- Holds a camera box below the tail of a drone.
- Datum: centre of a cable hole in the frame's floor tongue, at its underside. The tongue is 26 mm wide.
- The box's roof is 35 mm below.
- Tongue and roof each have two M3 clearance holes, at (7.5, 7.5) and (−7.5, −7.5) mm.
- A rubber grommet with a 12 mm flange sits in the cable hole. A signal lead with its plug runs through it, down into the box.
- Box and camera weigh about 60 g; landings reach 5 g.
- Outdoors, in sunlight; two a year.

The lead runs down the middle, so the hanger is a hollow post. A 12.5 mm bore clears the grommet's flange and lets the plug through, and it hides the lead all the way to the box.

The post is 22 mm square, which fits under the 26 mm tongue. The screws lie on a diagonal, where a square has most material: about 2.4 mm stays between each insert hole and the bore, and 1.5 mm to the outer faces. Each end has two melted-in M3 inserts, so the box comes off without disturbing the tongue.

It is filament-printed in ASA, standing upright, which keeps the bore round without supports. The load then pulls across the layers, but 60 g at 5 g is only 3 N over more than 300 mm², about 0.01 MPa.

CAD program (CadQuery, mm):

```python
"""Box hanger."""

import cadquery as cq

grommet = (7, 9, 12)
hanger_size = (22, 35)
hanger_screw = 7.5
insert_hole = 4
SIDES = (1, -1)

hanger_holes = [(s * hanger_screw, s * hanger_screw) for s in SIDES]


def sink(z, d, depth):
    """Flat-bottomed holes, from height z along depth."""
    return cq.Workplane("XY", origin=(0, 0, z)).pushPoints(hanger_holes).circle(d / 2).extrude(depth)


size, height = hanger_size
part = (
    cq.Workplane("XY")
    .rect(size, size)
    .extrude(-height)
    .edges("|Z")
    .fillet(3)
    .faces(">Z")
    .workplane(origin=(0, 0, 0))
    .hole(grommet[2] + 0.5)
    .cut(sink(0, insert_hole, -8))
    .cut(sink(-height, insert_hole, 8))
)

result = part
```
